A cable chain, 122 mm wide and 90 high, runs beside a moving robot carriage. This is the trough for the far half of its run, 1,530 long, where the chain always lies still; another trough butts against its near end. Measure from its far end and from the chain's middle, with plus away from the track.

The chain's fixed end has four M6 threads at 160 and 240, 42 each side. A connector panel underneath has M6 threads at 30, with offsets -52, -35 and +44. Brackets below take M6 studs at 387, 1,012 and 1,512 with offset -35, and at 423 and 1,048 with +35. The chain is laid in from above. Chips and drips are about. 60 a year.

The chain is laid in from above and must then lie straight, so the shape follows the chain. The inside is 128 wide, 3 mm free on each side. The walls stand 120, well above the 90 mm chain, and then flare outward at 30° for 42 mm, which leads the chain in as it is laid.

2 mm S235 is enough, since the folded walls and lips make a deep channel over the 625 mm between brackets. It is laser cut and folded, the lips first. The last fold, along the floor, needs a folding machine whose clamping tool fits inside the finished trough, 128 wide and 156 deep. On a press brake the opposite lip would strike the punch, as its edge ends about 5 mm past the punch's middle. At 60 a year, no rolling tool pays.

Five 6 mm holes take self-clinching studs, so no nut stands inside where the chain lies. Seven 7 mm holes serve the chain's end and the connector panel. The near end is cut square to butt on the next trough over a shared bracket.

CAD program (CadQuery, mm):

```python
"""Far tray."""

from math import cos, radians, sin, tan
import cadquery as cq

THIN = 2
MEDIUM = 3
LINK_W = 122
CHAIN_Y = 441
TAIL_X = -1265  # the pivot of the fixed end
TAIL_SCREWS = [(x, y) for x in (-150, -70) for y in (-42, 42)]
TRAY_X0 = -1575
TRAY_W = LINK_W + 2 * MEDIUM
TRAY_WALL = 120
TRAY_LIP = 42
TRAY_FLARE = 30
ARM_XS = [-1170, -545, -45]  # the brackets below, each midway between its two studs
TRAY_SEAM = ARM_XS[2]  # here two butt on the middle arm
ARM_STUDS = [(-18, -35), (18, 35)]
PANEL_SCREW_X, PANEL_SCREW_YS, EARTH_Y = -1545, (389, 485), CHAIN_Y - 35

TRAY_STUDS = [(arm + x, y) for arm in ARM_XS for x, y in ARM_STUDS]
PANEL_SCREWS = [(PANEL_SCREW_X, y) for y in (*PANEL_SCREW_YS, EARTH_Y)]
TRAY_SCREWS = [*PANEL_SCREWS, *((TAIL_X + x, CHAIN_Y + y) for x, y in TAIL_SCREWS)]
x0 = TRAY_X0
x1 = TRAY_SEAM

half = (TRAY_W + THIN) / 2
flare = radians(TRAY_FLARE)
lip = (half + TRAY_LIP * sin(flare), TRAY_WALL + TRAY_LIP * cos(flare))

# The section of the folded sheet, with sharp corners
t = THIN / 2
miter = t * tan(flare / 2)
side = [
    (half + t, -THIN),
    (half + t, TRAY_WALL - miter),
    (lip[0] + t * cos(flare), lip[1] - t * sin(flare)),
    (lip[0] - t * cos(flare), lip[1] + t * sin(flare)),
    (half - t, TRAY_WALL + miter),
    (half - t, 0),
]
section = side + [(-y, z) for y, z in reversed(side)]


def at_heights(*heights):
    return lambda edge: any(abs(edge.Center().z - z) < 0.01 for z in heights)


trough = (
    cq.Workplane("YZ")
    .polyline(section)
    .close()
    .extrude(x1 - x0)
    # inside of the bends
    .edges("|X")
    .filter(at_heights(0, TRAY_WALL - miter))
    .fillet(1.5 * THIN - t)
    # outside of the bends
    .edges("|X")
    .filter(at_heights(-THIN, TRAY_WALL + miter))
    .fillet(1.5 * THIN + t)
)

result = (
    trough.copyWorkplane(cq.Workplane("XY"))
    .pushPoints([(x - x0, y) for x, y in TRAY_STUDS if x0 < x < x1])
    .hole(6, THIN)
    .copyWorkplane(cq.Workplane("XY"))
    .pushPoints([(x - x0, y - CHAIN_Y) for x, y in TRAY_SCREWS])
    .hole(7, THIN)
)
```
